- Passes torque from a motor pinion to the large gear of a screw lift.
- Both mates are spur gears of module 2.5, 20 degrees, 18 mm wide. The 24-tooth pinion's axis lies 72.5 mm from this one, the 60-tooth gear's 117.5 mm on the opposite side.
- It turns on a fixed stud, on a 17 x 40 x 12 mm ball bearing whose upper face lies 3 mm below the mates' upper faces.
- A plate lies 3 mm above the mates and another 4 mm below them.
- The pinion gives 12 N m rated, 22 peak, in both directions, at 300 rpm.
- Greased through a nipple above the teeth; no housing.
- 300 a year.

The centre distances settle the tooth count: 72.5 mm at module 2.5 makes 58 teeth in all, so 34 here, and 34 + 60 gives the other 117.5 mm. Tips are 90 mm across and the face is 18 mm, like its mates.

At peak the tooth force is 22 N m / 0.030 m = 730 N. Both meshes push the same way, so the bearing sees about 1.5 kN. Each tooth is loaded on both flanks in every turn and has only open grease, so I use 42CrMo4, bought tempered, then turned and hobbed, with no hardening afterwards. The teeth are 0.15 mm thinner than nominal, for backlash.

The outer ring of the bearing turns with the gear and would creep in a loose seat. The bore is therefore 39.98 mm, a light press, and is ground to hold that fit. A 3 mm lip at the top, open to 34 mm, rests on the outer ring alone and carries the gear's weight.

The part in CadQuery (millimetres):

```python
"""Idler gear."""

import math
import cadquery as cq


def polar(radius, angle):
    return radius * math.cos(math.radians(angle)), radius * math.sin(math.radians(angle))


MODULE, FACE, BACKLASH = 2.5, 18, 0.15
IDLER_TEETH = 34
GRIP = 0.02  # interference of a rolling bearing's turning ring in its ground seat
IDLER_BEARING = (17, 40, 12)
IDLER_LIP = 3


def teeth(count):
    """The outline of a 20 degree involute spur gear, with a tooth on +x."""
    pitch = MODULE * count / 2
    base, tip, root = pitch * math.cos(math.radians(20)), pitch + MODULE, pitch - 1.25 * MODULE
    involute = lambda r: math.tan(a := math.acos(min(base / r, 1))) - a
    half = lambda r: math.degrees((math.pi * MODULE / 2 - BACKLASH) / (2 * pitch) + involute(pitch) - involute(r))
    foot, blend = max(base, root + 0.3 * MODULE), math.degrees(0.25 * MODULE / root)
    radii = [foot + (tip - foot) * k / 4 for k in range(5)]
    step = 360 / count
    profile = cq.Workplane("XY").moveTo(*polar(root, -half(foot) - blend))
    for middle in (k * step for k in range(count)):
        rising, falling = ([polar(r, middle + s * half(r)) for r in radii[::-s]] for s in (-1, 1))
        end, following = (polar(root, middle + a) for a in (half(foot) + blend, step - half(foot) - blend))
        fillets = [polar(root + 0.3 * (foot - root), middle + s * (half(foot) + 0.3 * blend)) for s in (-1, 1)]
        profile = (
            profile.threePointArc(fillets[0], rising[0])
            .spline(rising[1:], includeCurrent=True)
            .threePointArc(polar(tip, middle), falling[0])
            .spline(falling[1:], includeCurrent=True)
            .threePointArc(fillets[1], end)
            .threePointArc(polar(root, middle + step / 2), following)
        )
    return profile.close()


IDLER_SEAT = IDLER_BEARING[1] - GRIP

result = (
    teeth(IDLER_TEETH)
    .extrude(FACE)
    .faces("<Z")
    .workplane(origin=(0, 0, 0))
    .cboreHole(2 * 17, IDLER_SEAT, FACE - IDLER_LIP)
    .faces("<Z")
    .edges(cq.selectors.NearestToPointSelector((0, 0, 0)))
    .chamfer(0.8)
    .faces(">Z")
    .edges(cq.selectors.NearestToPointSelector((0, 0, FACE)))
    .chamfer(0.5)
)
```
